This lid closes the electronics housing on top of an outdoor charging dock, where it meets rain, sun and a garden hose. The housing's flat rim is the datum: 222 mm long and 248 mm wide outside, with an opening of 192 x 218 mm that starts 15 mm behind the front, and a 3 mm sponge cord in a groove 2.15 mm deep round that opening. Four fixed seats lie 23 mm below the rim, 33 and 186 mm behind the front and 95 mm either side of the middle, and 3.9 mm screws come up through them with 10 mm to spare; 50,000 lids are needed a year.

Nothing may pierce the top, since every hole there is a leak. The screws come from below, so the lid grows four blind bosses of 8.6 mm that reach down 23 mm to the seats. Their cored holes stop 3 mm short of the rim's level.

The plate is 3 mm thick and flat underneath. Pulled down on the rim, it squeezes the cord from 3 to 2.15 mm, or 28%, all the way round. A thin wall, 6 mm deep, drops into the opening with about 0.3 mm of play and centres the lid before the screws go in. At the front the plate overhangs the rim by 4 mm, so run-off drips clear of the joint.

Injection moulding makes plate, bosses and wall in one shot. ASA keeps its colour and toughness in the sun.

The model, in CadQuery:

```python
"""Cap lid, as it sits on the housing.

x runs from front to back, y to the left as seen from the front, z up.
The housing's rim lies at z = 442, and the middle of its front edge at x = 369.
"""

import math
import cadquery as cq

PILOT = 3.15
BOSS = 8.6
SIDES = (-1, 1)  # sign of y: right, left
COLLAR_Z1 = 403
TOP_CAP = [(367, 0, 900), (373, 125, 35), (592, 125, 6)]
TOP_CAP_Z = 442
CAP_LID, DOCK_H = [(364, 0, 900), (370, 125, 35), TOP_CAP[-1]], 445
TOP_SCREWS, TOP_SEAT_Z = [(402, 95), (555, 95)], COLLAR_Z1 + 16


def both(places):
    """Each place, and its twin on the other side."""
    return [(x, side * y) for x, y in places for side in SIDES]


def whole(half):
    """The full outline from its left half."""
    return [*half, *((x, -y, r) for x, y, r in reversed(half) if y)]


def lean(height, draft):
    return abs(height) * math.tan(math.radians(draft))


def rounded(corners, z, inset=0.0):
    """A closed wire of lines and arcs at height z through corners (x, y, radius), moved in by inset."""
    points = [cq.Vector(x, y, z) for x, y, _ in corners]
    following = points[1:] + points[:1]
    sense = math.copysign(1, sum(p.cross(q).z for p, q in zip(points, following)))
    ways = [(q - p).normalized() for p, q in zip(points, following)]
    bends = []
    for k, corner in enumerate(corners):
        a, b = ways[k - 1], ways[k]
        turn = math.atan2(a.cross(b).z, a.dot(b))
        at = points[k] + cq.Vector(-a.y - b.y, a.x + b.x, 0) * (sense * inset / (1 + a.dot(b)))
        r = max(corner[2] - inset * math.copysign(1, turn * sense), 0.3)
        reach = r * math.tan(abs(turn) / 2)
        middle = at + (b - a).normalized() * (r / math.cos(turn / 2) - r)
        bends.append([at - a * reach, middle, at + b * reach])
    edges = []
    for bend, onward in zip(bends, bends[1:] + bends[:1]):
        edges.append(cq.Edge.makeThreePointArc(*bend))
        if (onward[0] - bend[-1]).Length > 1e-6:
            edges.append(cq.Edge.makeLine(bend[-1], onward[0]))
    return cq.Wire.assembleEdges(edges)


def faceted(*wires):
    return cq.Workplane(obj=cq.Solid.makeLoft(list(wires), True))


def prism(corners, z0, z1, draft=1.0, inset=0.0):
    """An outline drawn from z0 to z1, narrowing on the way by its draft."""
    return faceted(rounded(corners, z0, inset), rounded(corners, z1, inset + lean(z1 - z0, draft)))


def pins(places, d, z0, z1, draft):
    """Bosses or holes of diameter d at z0, narrowing toward z1 by their draft."""
    pin = cq.Solid.makeCone(
        d / 2,
        d / 2 - lean(z1 - z0, draft),
        abs(z1 - z0),
        cq.Vector(0, 0, z0),
        cq.Vector(0, 0, math.copysign(1, z1 - z0)),
    )
    return cq.Workplane("XY").pushPoints(places).eachpoint(lambda loc: pin.moved(loc))


def pilots(places, d, mouth, floor):
    """Cored holes for thread-forming screws."""
    return pins(places, d, mouth, floor, 0.5)


lid = faceted(
    rounded(whole(CAP_LID), TOP_CAP_Z),
    rounded(whole(CAP_LID), DOCK_H - 1, 0.1),
    rounded(whole(CAP_LID), DOCK_H, 1.2),
)
lid = (
    lid.union(prism(whole(TOP_CAP), TOP_CAP_Z + 1, TOP_CAP_Z - 6, 1, 16.2))
    .cut(prism(whole(TOP_CAP), TOP_CAP_Z - 7, TOP_CAP_Z, 1, 18))
    .union(pins(both(TOP_SCREWS), BOSS, TOP_CAP_Z + 1, TOP_SEAT_Z, 0.6))
    .cut(pilots(both(TOP_SCREWS), PILOT, TOP_SEAT_Z, TOP_CAP_Z - 3))
)

result = lid
```
